Loose plastic spray heads, up to 15 kg of them, are tipped by hand into an open hopper and must slide to its rear. This piece closes the right side. From the middle of the front wall's top edge (x right, y back, z up), the opening reaches x = 270 mm. The front wall drops to z = −90. From there the floor falls to z = −280 at y = 475, and its right edge runs in from x = 270 to x = 107. The rear wall leans back 10° and meets the floor's end. Hands touch the top edge, and the heads must stay free of rust and paint. The yearly need is 40.

One folded sheet does the whole side, so the only seams are those to front wall, floor and rear wall. Stainless steel needs no coating under the heads; 1.5 mm is thick enough to weld cleanly to its neighbours.

From the top, a rim 17 mm wide is folded outward. It stiffens the edge and gives hands a fold at the opening; the cut edge lies 17 mm further out, broken by 0.2 mm. Hands meet the rim's two ends as well, where a plain rim would have square corners and, at the rear, 14 mm edges left as cut. So both outer corners are rounded to a radius of 5 mm and the ends are broken by 0.2 mm too. From x = 274 mm, where the rear wall's sheet ends, the rim is cut square 1 mm short of that wall, which keeps its rounded end clear of the seam. The wall then drops 90 mm, level with the front wall, and bends inward. The lower panel falls 190 mm over 163 mm, about 49°, much steeper than the floor's 22°, so heads roll off it towards the middle.

That panel is cut to a triangle along the floor's slanting edge, and the rear end is trimmed to the wall's 10° lean.  At 40 a year, laser and press brake need no tool. Large cut edges are broken by 0.2 mm, except those along the rear wall, which are welded to it.

The model, in build123d:

```python
"""Right hopper side."""

import math
from build123d import *

EDGE_BREAK, HOLE_R, NICK_L = 0.2, 25, 20  # cut edges are broken, except round holes up to this radius and edges up to this length, unless a longer one runs smoothly into them, as it does round the rim's corners
SKIN = 1.5
TAIL_AT = (0, 1310, 555)
BELT_SLOPE = 80
SIDE_X = 107
SIDE_FRONT = -100
HOPPER_Y, HOPPER_Z, HOPPER_HALF, HOPPER_RIM, HOPPER_BAND = 757, 980, 270, 17, 90
HOPPER_DEPTH = 280
RIM_CORNER, WALL_END, RIM_SHORT = 5, HOPPER_HALF + 4, 1  # radius of the rim's corners; where the rear wall's sheet ends, and how far short of that wall the rim stops from there on
RIGHT, LEFT, BACK, FRONT, UP, DOWN = (Vector(v) for v in ((1, 0, 0), (-1, 0, 0), (0, 1, 0), (0, -1, 0), (0, 0, 1), (0, 0, -1)))
CUT = Mode.SUBTRACT


def sin(degrees):
    return math.sin(math.radians(degrees))


def pose(origin, z=UP, x=None):
    return Plane(origin=origin, x_dir=x, z_dir=z).location


def spot(frame, *xyz):
    return (frame * Pos(*xyz)).position


def span(size):
    """From and to; a single size lies evenly about 0."""
    return sorted(size) if isinstance(size, (tuple, list)) else [-size / 2, size / 2]


def figure(outline):
    """A sketch through the corners (u, v), or (u, v, radius)."""
    with BuildSketch() as sketch:
        Polygon(*[corner[:2] for corner in outline], align=None)
        rounded = [corner for corner in outline if corner[2:] and corner[2]]
        for radius in sorted({corner[2] for corner in rounded}):
            fillet([v for v in sketch.vertices() if any(c[2] == radius and math.dist(c[:2], (v.X, v.Y)) < 1e-6 for c in rounded)], radius)
    return sketch.sketch


def plate(axis, between, outline, mode=Mode.ADD):
    """Extrudes an outline along X (corners y, z), Y (x, z), Z (x, y) or square to a plane."""
    low, high = span(between)
    plane = axis.offset(low) if isinstance(axis, Plane) else {"X": Plane.YZ.offset(low), "Y": Plane.XZ.offset(-high), "Z": Plane.XY.offset(low)}[axis]
    extrude(plane * figure(outline), amount=high - low, dir=plane.z_dir, mode=mode)


def turn_at(path, k):
    """The ways into and out of a path's corner, and 1 where it turns left, -1 where right."""
    ways = [(Vector(b[:2]) - Vector(a[:2])).normalized() for a, b in zip(path, path[1:])]
    into, out = ways[max(k - 1, 0)], ways[min(k, len(ways) - 1)]
    return into, out, math.copysign(1, into.cross(out).Z)


def beside(path, distance):
    """The path that runs this far to the left of another."""
    corners = []
    for k, corner in enumerate(path):
        into, out, turn = turn_at(path, k)
        moved = Vector(corner[:2]) + UP.cross(into + out) * (distance / (1 + into.dot(out)))
        corners.append((moved.X, moved.Y, corner[2] - turn * distance if corner[2:] else 0))
    return corners


def band(path, near, far):
    return beside(path, near) + beside(path, far)[::-1]


def folded(path, thickness):
    """The section of a sheet that lies left of the path; bends have one thickness of inside radius unless a corner gives its own."""
    bends = [(*c[:2], (c[2] if c[2:] else thickness) + thickness * (turn_at(path, k)[2] > 0)) for k, c in enumerate(path)]
    return band([path[0], *bends[1:-1], path[-1]], 0, thickness)


def deburred(sheet, thickness, size):
    """Breaks both sides of a sheet's outline and windows; size 0 leaves it as cut."""
    if not size:
        return sheet
    broad = [face for face in sheet.faces() if 2 * face.area / sum(edge.length for edge in face.edges()) > thickness]
    rims = [edge for face in broad for wire in face.wires() if wire.length > 2 * math.pi * HOLE_R for edge in wire.edges()]
    return chamfer([edge for edge in rims if rims.count(edge) == 1 and edge.length > NICK_L], size)


ELEVATOR = Pos(*TAIL_AT) * Rot(BELT_SLOPE - 90, 0, 0)
HOPPER = Pos(0, HOPPER_Y, HOPPER_Z)
HOPPER_WALL = ELEVATOR * pose((0, SIDE_FRONT, 0), FRONT, RIGHT)  # the back face of the hopper's rear wall; its front face lies SKIN further forward


def wall_run(z):
    """How far up the hopper's rear wall a height lies."""
    return (z - spot(HOPPER_WALL, 0, 0, SKIN).Z) / sin(BELT_SLOPE)


HOPPER_L = spot(HOPPER_WALL, 0, wall_run(HOPPER_Z - HOPPER_DEPTH), SKIN).Y - HOPPER_Y - 0.5


def hopper_side(s):
    knee, toe = Vector(s * HOPPER_HALF, 0, -HOPPER_BAND), Vector(s * SIDE_X, 0, -HOPPER_DEPTH)
    plate("Y", (-SKIN, HOPPER_L + 60), folded([(s * (HOPPER_HALF + HOPPER_RIM), 0), (knee.X, 0), (knee.X, knee.Z), (toe.X, toe.Z)][::s], SKIN))
    cheek, slant = Plane(knee, BACK, BACK.cross((toe - knee).normalized())), (toe - knee).length
    plate(cheek, 4 * SKIN, [(-2, 1), (2, 1), (HOPPER_L - 8, slant * (1 - 8 / HOPPER_L)), (HOPPER_L - 8, slant + 1), (-2, slant + 1)], CUT)
    split(bisect_by=Plane(HOPPER.inverse() * HOPPER_WALL).offset(SKIN), keep=Keep.TOP)


edge = EDGE_BREAK

with BuildPart() as side:
    hopper_side(1)
    rim_end, outside = spot(HOPPER_WALL, 0, wall_run(HOPPER_Z), SKIN).Y - HOPPER_Y - RIM_SHORT, HOPPER_HALF + 2 * HOPPER_RIM
    plate("Z", (-2 * SKIN, SKIN), [(WALL_END, rim_end), (outside, rim_end), (outside, rim_end + 2 * RIM_SHORT), (WALL_END, rim_end + 2 * RIM_SHORT)], CUT)
    fillet(side.edges().filter_by(Axis.Z).sort_by(Axis.X)[-2:], RIM_CORNER)  # hands meet these two corners

result = deburred(side.part, SKIN, edge)
```
